Fourteen magnets of alternating polarity sit inside this ring in a flooded underwater motor, and it closes their magnetic circuit while it turns at up to 6,000 rpm. Each is 7 mm wide and 14 mm long, with about 0.9 T at its face; together their outsides form a 39.36 mm circle. Measured upward from the rim of the fixed motor base, they stand from 1.5 to 15.5 mm.

The rotor's end bell has a shoulder at 17.5 mm and, below it, a 5 mm skirt, also 39.36 mm across, to which the ring is bonded. Base and bell are both 42 mm outside, and there is room up to 43 mm. Torque peaks at 0.9 N m. Salt water flows through the motor; make 1,000 a year.

Only a magnetic steel will close the circuit, so stainless 316 and aluminium drop out. Mild steel S235 carries flux well and turns easily from tube. It rusts, so it gets zinc and epoxy all over. The 39.5 mm bore leaves 0.07 mm a side for that coating and the adhesive.

I keep the outside at 42 mm, flush with base and bell, for a smooth motor in the water stream. That leaves a 1.25 mm wall. Half a magnet's flux passes through it: 0.9 × 3.5 × 14 / (1.25 × 17) = 2.1 T, which saturates the steel. A thicker wall would gain some torque but stand proud, so I accept the loss, and the torque is to be tested.

The ring is 17 mm long. It seats on the bell's shoulder and stops 0.5 mm above the fixed base, which is the running gap. All edges have 0.3 mm chamfers, because coatings thin out on sharp corners.

The part in CadQuery (millimetres):

```python
"""Flux ring. Its lower end lies on z = 0, which is 0.5 mm above the rim of the fixed motor base."""

import cadquery as cq

BREAK = 0.3
MOTOR_D = 42
RING_L = 17
RING_BORE = 39.5


ring = (
    cq.Workplane("XY")
    .circle(MOTOR_D / 2)
    .circle(RING_BORE / 2)
    .extrude(RING_L)
    .edges("%CIRCLE")
    .chamfer(BREAK)
)

result = ring
```
